On a slope mower, tools hang on a coupler with a side wall left and right; each machine needs two of these walls, 300 a year. All sizes are in side view from the centre of the hook bar, a 25.4 mm round bar that ends inside both walls.

The coupler's upright plate is 15.9 mm thick. It meets the wall's inner face from 35 to 19 mm behind the datum and from 20 to 85 mm below it. The tool's 63.5 mm cross tube must come to rest against the wall with its centre 97 mm ahead and 135 below. A 19.05 mm locking sleeve enters 32 mm ahead and 168 below. A guide horn is welded on top, 22 mm above. The machine's frame ends 43 mm behind the datum, from 95 mm below it downwards. A snagged tool pulls one wall forward with 12.4 kN at the sleeve. Mud and wet grass are normal.

Everything this wall has to do lies in one plane, so it is a flat profile, laser cut from 9.53 mm S355, welded to the plate and zinc plated with the coupler.

The front edge has a saddle at a diameter of 63.7 mm. It supports the tube from behind and a little from below. Once the tube lies back in it, the 20 mm lock hole lines up with the sleeve.

The 12.4 kN act 83 mm below the plate's lower edge. There the wall is 88 mm deep, which gives about 84 MPa. Ahead of the lock hole 29 mm of steel remain, so it won't tear out.

The hook bar's hole is 25.7 mm, and the bar is plug welded from outside. The rear edge stands 4 mm behind the plate, which leaves a corner for the weld. There is also a 16 mm hole behind the hook bar.

The model, in FreeCAD:

```python
"""Side wall of the coupler. The tool's cross tube lies back in its saddle, and then the lock holes are in line.

x points forward and z up, from the machine's origin: the hook bar's centre is at x = 513, z = 490."""

from math import sin, tan
import FreeCAD as App
import Part
from FreeCAD import Vector

Y = Vector(0, 1, 0)
T10 = 9.53
FLANGE = 3  # bush collar between the end of the machine's swing tube and the coupler's plate
SWING_TUBE = (377, 475)
COUPLER_X = SWING_TUBE[1] + FLANGE + 0.1
COUPLER_TOP = 512
COUPLER_FOOT = 298
HOOK = (513, 490)
HOOK_D = 25.4
LOCK = (545, 322)
PORTAL_AT = Vector(610, 0, 355)
PORTAL_D = 63.5


def outline(corners):
    """A face through corners (x, z) or (x, z, radius)."""
    points, turns = [Vector(c[0], 0, c[1]) for c in corners], []
    for k, corner in enumerate(corners):
        p, r = points[k], corner[2] if len(corner) > 2 else 0
        if r:
            back = (points[k - 1] - p).normalize()
            on = (points[(k + 1) % len(points)] - p).normalize()
            half = back.getAngle(on) / 2
            middle = (back + on).normalize()
            turns.append((p + back * (r / tan(half)), p + middle * (r / sin(half) - r), p + on * (r / tan(half))))
        else:
            turns.append((p,))
    edges = []
    for before, turn in zip(turns[-1:] + turns, turns):
        if (turn[0] - before[-1]).Length > 1e-6:
            edges.append(Part.LineSegment(before[-1], turn[0]).toShape())
        if len(turn) > 1:
            edges.append(Part.Arc(*turn).toShape())
    return Part.Face(Part.Wire(edges))


def holes(shape, points, way, d, depth):
    for point in points:
        shape = shape.cut(Part.makeCylinder(d / 2, depth, point, way))
    return shape


x, z, r, rear = PORTAL_AT.x, PORTAL_AT.z, PORTAL_D / 2, COUPLER_X - 4
p = outline([(rear, 400, 6), (rear, 460, 12), (rear - 14, 474, 12), (rear - 14, COUPLER_TOP, 12), (534, COUPLER_TOP, 4), (534, 455, 30), (x - r - 0.3, z + 22, 14),
             (x - r - 0.3, z), (x - 26, z - 10), (x - 26, COUPLER_FOOT, 8), (LOCK[0] - 20, COUPLER_FOOT, 18)]).extrude(Y * T10)
p = holes(p, [PORTAL_AT], Y, PORTAL_D + 0.2, T10)
p = holes(p, [Vector(LOCK[0], 0, LOCK[1])], Y, 20, T10)
p = holes(p, [Vector(HOOK[0], 0, HOOK[1])], Y, HOOK_D + 0.3, T10)
p = holes(p, [Vector(rear + 4, 0, HOOK[1] + 2)], Y, 16, T10)

result = p
Part.show(result)
```
